A spur pinion sits on the splined end of a robot's servo motor and must not creep off. Design the piece that keeps it there.

Datum is the pinion's outer end face. Its splined hole is 33 mm wide, and the teeth begin at a root diameter of 53.7 mm. The shaft ends 1 mm below the face and has an M10 thread in its centre. The mating wheel's teeth come within 27.5 mm of the pinion's axis.

Spur teeth give no steady thrust, so a clamping force of 10 kN is plenty; it presses the pinion against a shoulder on the shaft. The joint runs in gear oil at up to 4,500 rpm. One is needed per robot, 1,500 a year.

The plate has to cover a 33 mm hole, stay inside the teeth and run true. A plain disc does all three. It is 46 mm across, so it bears on a ring 6.5 mm wide and ends 4.5 mm short of the wheel. It is laser-cut from 5 mm S235, deburred and plated. An 11 mm hole takes the M10 screw.

Because the shaft ends below the face, the disc bridges a gap and bends under its screw. It would yield for good at about 2π × 235 × 5²/4 × 17.5/8.5 = 19 kN. The 10 kN asked for is about half of that. A high-strength M10 screw can pull much harder, so its torque must be set for 10 kN and the thread secured with locking compound.

The model, in CadQuery:

```python
"""Retaining plate."""

import cadquery as cq

RETAINING_PLATE_D = 46
RETAINING_PLATE_T = 5

result = (
    cq.Workplane("XY")
    .circle(RETAINING_PLATE_D / 2)
    .circle(11 / 2)
    .extrude(RETAINING_PLATE_T)
)
```
